- Eight of these carry a service robot's luggage deck above its chassis; 160 a year.
- The gap between the two plates is 178.5 mm.
- Below: a 6.35 mm steel plate with a 6.6 mm hole. Above: a 6.35 mm aluminium plate, countersunk for M6, whose top must stay flush.
- Both plates are fixed with M6 x 20 screws from outside.
- Worst load: someone sits on a corner of the deck and puts 1,300 N on one pillar.
- The nearest neighbour, a circuit board's edge, stands 10 mm from the pillar's axis.
- Dry, indoors.

The job is to hold a distance and give two screws good threads.

I use 16 mm round bar in 6061-T6, faced to 178.5 mm. Facing sets the only size that matters: all eight must be equally long, or the deck rocks. Bar stock leaves just facing, tapping and a 0.5 mm chamfer to do. The 8 mm radius stays 2 mm clear of the circuit board.

Each end is tapped M6, 16 mm deep. A 20 mm screw through 6.35 mm of plate reaches in 13.65 mm, so it never bottoms.

Strength is ample. Round the thread the section is 173 mm², and 1,300 N gives 7.5 MPa. Even if the top were free to sway, the bar would buckle only at about 17 kN.

The bar is anodised.

The part in FreeCAD (millimetres):

```python
"""Pillar."""

import math
import FreeCAD as App
import Part
from FreeCAD import Vector


def tan(angle):
    return math.tan(math.radians(angle))


PITCH = {2: 0.4, 2.5: 0.45, 3: 0.5, 4: 0.7, 5: 0.8, 6: 1.0, 8: 1.25}
PILLAR_H = 178.5
PILLAR_D = 16
END_THREAD = 16


def tapped(size, depth):
    """A blind thread down from z = 0, with the tap drill's hole and point beyond it."""
    core, end = (size - PITCH[size]) / 2, depth + 3 * PITCH[size]
    down = Vector(0, 0, -1)
    thread = Part.makeCylinder(size / 2, depth, Vector(0, 0, 0), down)
    drill = Part.makeCylinder(core, end - depth, Vector(0, 0, -depth), down)
    point = Part.makeCone(core, 0, core / tan(59), Vector(0, 0, -end), down)
    return thread.multiFuse([drill, point]).removeSplitter()


def tap_both_ends(shape, length):
    hole = tapped(6, END_THREAD)
    top = hole.translated(Vector(0, 0, length))
    bottom = hole.rotated(Vector(0, 0, 0), Vector(1, 0, 0), 180)
    return shape.cut(top).cut(bottom)


def make_pillar():
    pillar = Part.makeCylinder(PILLAR_D / 2, PILLAR_H)
    pillar = pillar.makeChamfer(0.5, [e for e in pillar.Edges if isinstance(e.Curve, Part.Circle)])
    return tap_both_ends(pillar, PILLAR_H)


result = make_pillar()
Part.show(result)
```
